- The upper half of a split housing that holds a drone's motor on the end of its arm and covers the speed controller.
- Datum: where the motor's axis (Z, up) meets the arm tube's axis (X, outward).
- Arm tube: 25 mm outside, ends at X = -36. A 3 mm pin at X = -50 enters its top wall and keeps the motor upright.
- Motor foot: seats at Z = 14.5, with a 20 mm pilot 1.5 mm long and four M4 screws from below on a 30 mm circle, at 45° to X.
- Lower half: joined by M3 × 12 screws from below at X = -57 and -44, Y = ±16.5. Their heads seat at Z = -6.
- Controller: X from -31.5 to 34.5, Y ±19, up to Z = 4. Its three leads rise to the motor at X = 25.5, through a 16 × 6.5 mm bush set across the arm.
- Thrust 84 N upward, torque 2.3 N·m.
- Folded arms lie 87 mm apart.
- Outdoors, in spray. 900 a year.

This half clamps a tube, carries a motor and roofs a controller, so I mill it from one block of 6061 and anodise it. At 900 a year a casting tool is hard to justify, and the bore and motor face would need machining anyway.

The inner end is a slim saddle, which with the box's end wall grips 26 mm of tube. Its joint face stands 0.2 mm above the tube's axis, so the screws close on the tube before the halves meet. The ears are tapped right through, which gives the M3 screws nearly 6 mm of thread.

Beyond the tube the part becomes a box 46 mm wide, with 2 mm side walls and a 2.5 mm roof. The bay inside is 42 mm wide, which leaves 2 mm each side of the controller. Its corners have a 6 mm radius for a stout cutter. The roof has a 20.1 mm hole for the motor's pilot, four 4.5 mm screw holes and the slot for the bush.

The model, in FreeCAD:

```python
"""Mount top."""

from math import cos, hypot, radians, sin, sqrt

import FreeCAD as App
import Part
from FreeCAD import Vector

CLEAR = {3: 3.4, 4: 4.5, 5: 5.5, 6: 6.6}  # clearance holes
CORE = {3: 2.5, 4: 3.3, 5: 4.2}  # tap drills
POINT = 0.3  # length of a drill's point, in diameters


def bolt_circle(d, count, start):
    return [(d / 2 * cos(radians(start + 360 * i / count)), d / 2 * sin(radians(start + 360 * i / count))) for i in range(count)]


ARM_LENGTH = 539
TUBE_D = 25
TUBE_TO = ARM_LENGTH - 36
RIVET_D = 3
MOUNT_FROM, BOX_FROM, MOUNT_TO, MOUNT_W, MOUNT_H, MOUNT_R, MOUNT_SPLIT = -62, -38, 38, 46, 14.5, 8, 0.2
SADDLE_D, EAR_W, EAR_H, EAR_BLEND = 30, 41, 6.5, 5.5  # the slim clamp between arm and box
MOUNT_SCREWS = [(x, y) for x in (-57, -44) for y in (-16.5, 16.5)]
MOUNT_TAP = 9.5
MOUNT_DRILL = 12
KEY_X = -50
BAY_FROM, BAY_TO, BAY_W, BAY_H, BAY_R = TUBE_TO - ARM_LENGTH, MOUNT_TO - 2, 42, 12, 6  # room for the speed controller
SADDLE_END = BAY_FROM + 1
LEAD_X, LEAD_SLOT = 25.5, (16, 6.5)
FOOT_PCD = 30
PILOT_D = 20
FOOT_SCREWS = bolt_circle(FOOT_PCD, 4, 45)
PILOT_SEAT = PILOT_D + 0.1


def section(points):
    """Half a section of a round piece, from (radius, z) points."""
    corners = [Vector(r, 0, z) for r, z in points]
    return Part.Face(Part.makePolygon(corners + corners[:1]))


def turned(points):
    return section(points).revolve(Vector(0, 0, 0), Vector(0, 0, 1), 360)


def drill(at, along, *steps):
    """A blind hole from a point: steps of (diameter, depth), the last with the drill's point."""
    points, top = [(0, 0)], 0
    for d, depth in steps:
        points += [(d / 2, top), (d / 2, depth)]
        top = depth
    hole = turned(points + [(0, depth + POINT * d)])
    hole.Placement = App.Placement(Vector(*at), App.Rotation(Vector(0, 0, 1), Vector(*along)))
    return hole


def tap(at, along, m, depth, drilled):
    return drill(at, along, (m, depth), (CORE[m], drilled))


def hole(x, y, d):
    return Part.makeCylinder(d / 2, MOUNT_H, Vector(x, y, 0))


def mount_block():
    block = Part.makeBox(MOUNT_TO - MOUNT_FROM, MOUNT_W, MOUNT_H - MOUNT_SPLIT, Vector(MOUNT_FROM, -MOUNT_W / 2, MOUNT_SPLIT))
    corners = [
        e for e in block.Edges
        if abs(e.CenterOfMass.x - MOUNT_TO) < 0.001 and abs(abs(e.CenterOfMass.y) - MOUNT_W / 2) < 0.001
    ]
    return block.makeFillet(MOUNT_R, corners)


def clamp_profile():
    """The mount's clamp, seen along the arm."""
    def at(y, z):
        return Vector(MOUNT_FROM, y, z)

    r = SADDLE_D / 2
    # centre of the blend between ear and saddle
    cz = EAR_H + EAR_BLEND
    cy = sqrt((r + EAR_BLEND) ** 2 - cz ** 2)
    # where the blend meets the saddle
    sy, sz = cy * r / (r + EAR_BLEND), cz * r / (r + EAR_BLEND)
    # middle of the blend
    dy, dz = -cy / (r + EAR_BLEND), -cz / (r + EAR_BLEND) - 1
    my, mz = cy + EAR_BLEND * dy / hypot(dy, dz), cz + EAR_BLEND * dz / hypot(dy, dz)
    edges = [
        Part.LineSegment(at(-EAR_W / 2, 0), at(EAR_W / 2, 0)),
        Part.LineSegment(at(EAR_W / 2, 0), at(EAR_W / 2, EAR_H)),
        Part.LineSegment(at(EAR_W / 2, EAR_H), at(cy, EAR_H)),
        Part.Arc(at(cy, EAR_H), at(my, mz), at(sy, sz)),
        Part.Arc(at(sy, sz), at(0, r), at(-sy, sz)),
        Part.Arc(at(-sy, sz), at(-my, mz), at(-cy, EAR_H)),
        Part.LineSegment(at(-cy, EAR_H), at(-EAR_W / 2, EAR_H)),
        Part.LineSegment(at(-EAR_W / 2, EAR_H), at(-EAR_W / 2, 0)),
    ]
    return Part.Face(Part.Wire([e.toShape() for e in edges]))


def bay():
    room = Part.makeBox(BAY_TO - BAY_FROM, BAY_W, BAY_H, Vector(BAY_FROM, -BAY_W / 2, 0))
    return room.makeFillet(BAY_R, [e for e in room.Edges if abs(e.CenterOfMass.z - BAY_H / 2) < 0.001])


def lead_outline():
    length, width = LEAD_SLOT
    r, y = width / 2, (length - width) / 2
    edges = [
        Part.LineSegment(Vector(LEAD_X + r, -y, 0), Vector(LEAD_X + r, y, 0)),
        Part.Arc(Vector(LEAD_X + r, y, 0), Vector(LEAD_X, y + r, 0), Vector(LEAD_X - r, y, 0)),
        Part.LineSegment(Vector(LEAD_X - r, y, 0), Vector(LEAD_X - r, -y, 0)),
        Part.Arc(Vector(LEAD_X - r, -y, 0), Vector(LEAD_X, -y - r, 0), Vector(LEAD_X + r, -y, 0)),
    ]
    return Part.Face(Part.Wire([e.toShape() for e in edges]))


def mount_half():
    """Half of the split housing, above the tube's axis: a clamp for the tube and a bay beyond its end."""
    clamp = clamp_profile().extrude(Vector(BOX_FROM - MOUNT_FROM, 0, 0))
    box = Part.makeBox(MOUNT_TO - BOX_FROM, MOUNT_W, MOUNT_H, Vector(BOX_FROM, -MOUNT_W / 2, 0))
    half = clamp.fuse(box).removeSplitter().common(mount_block())
    half = half.cut(bay())
    tube = Part.makeCylinder(TUBE_D / 2, MOUNT_TO, Vector(SADDLE_END, 0, 0), Vector(-1, 0, 0))
    return half.cut(tube).removeSplitter()


part = mount_half()
part = part.cut(hole(0, 0, PILOT_SEAT))
for x, y in FOOT_SCREWS:
    part = part.cut(hole(x, y, CLEAR[4]))
part = part.cut(hole(KEY_X, 0, RIVET_D))
part = part.cut(lead_outline().extrude(Vector(0, 0, MOUNT_H)))
for x, y in MOUNT_SCREWS:
    part = part.cut(tap((x, y, 0), (0, 0, 1), 3, MOUNT_TAP, MOUNT_DRILL))

result = part.removeSplitter()
Part.show(result)
```
